Sound damping is needed on the inside of one cabinet wall, next to a 3.3 kW side-channel blower. Up to 20 mm of depth is free. The air there is warm.

Seen from outside, with x from the wall's middle and z from the cabinet's underside: the wall is 644 mm wide between its side returns. The floor's top is at z = 3. The lid's screws reach down to z = 591.5 along the top edge.

A switch box hangs on the outer face. Its four M5 screws end in nuts, 8.7 mm across, that stand proud of the inner face at x = ±85, z = 357 and 547. A cable gland, 42 mm over its corners, comes through the wall at x = −68, z = 402. The lining must lie flat past the nuts and keep clear of the gland. 60 pieces a year.

Acoustic foam uses the full 20 mm, since a thicker layer absorbs more. It carries nothing but itself, so it is glued to the wall and needs no holes of its own. It sits in warm air beside a motor and its cables, so it must be a flame-retardant grade (UL 94 HF-1), and foam and glue must both be rated for the heat measured in the cabinet at full load.

I cover as much of the wall as I can with one rectangle, 637 × 568. It leaves 3.5 mm at each side, so it drops in without being squeezed between the returns. It begins at z = 18, clear of the floor, and ends at z = 586, 5.5 mm under the lid screws.

Four 20 mm holes go round the nuts, so that the foam lies flat on the sheet and the glue holds up to their edge. A 50 mm hole leaves 4 mm round the gland.

A CNC knife cuts outline and holes in one go, with no tool to pay for. A laser would char the foam and give off toxic fumes.

CAD program (FreeCAD, mm):

```python
"""Switch wall lining, drawn flat and seen from outside: x as in the brief, y is the brief's z, and the glued face lies on z = 0."""

import FreeCAD as App
import Part
from FreeCAD import Vector

CAB_W = 650
CAB_H = 598
SKIN, FLOOR_T, FOAM_T = 1.5, 3, 20
BOX_Z = 452
BOX_SCREWS = (170, 190)
BOX_CABLE_AT = (-68, -50)


def corners(long, wide):
    return [(i * long / 2, j * wide / 2) for i in (-1, 1) for j in (-1, 1)]


INNER_W = CAB_W - 2 * SKIN
BOX_SCREWS_AT = [(x, BOX_Z + z) for x, z in corners(*BOX_SCREWS)]
BOX_HOLE_AT = (BOX_CABLE_AT[0], BOX_Z + BOX_CABLE_AT[1])


def lining(wide, z0, z1, holes):  # acoustic foam
    foam = Part.makeBox(wide, z1 - z0, FOAM_T, Vector(-wide / 2, z0, -FOAM_T))
    for d, points in holes:
        for x, y in points:
            foam = foam.cut(Part.makeCylinder(d / 2, FOAM_T + 2, Vector(x, y, -FOAM_T - 1)))
    return foam


WALL_FOAM = (INNER_W - 10, FLOOR_T + 15, CAB_H - 12)

result = lining(*WALL_FOAM, [(20, BOX_SCREWS_AT), (50, [BOX_HOLE_AT])])
Part.show(result)
```
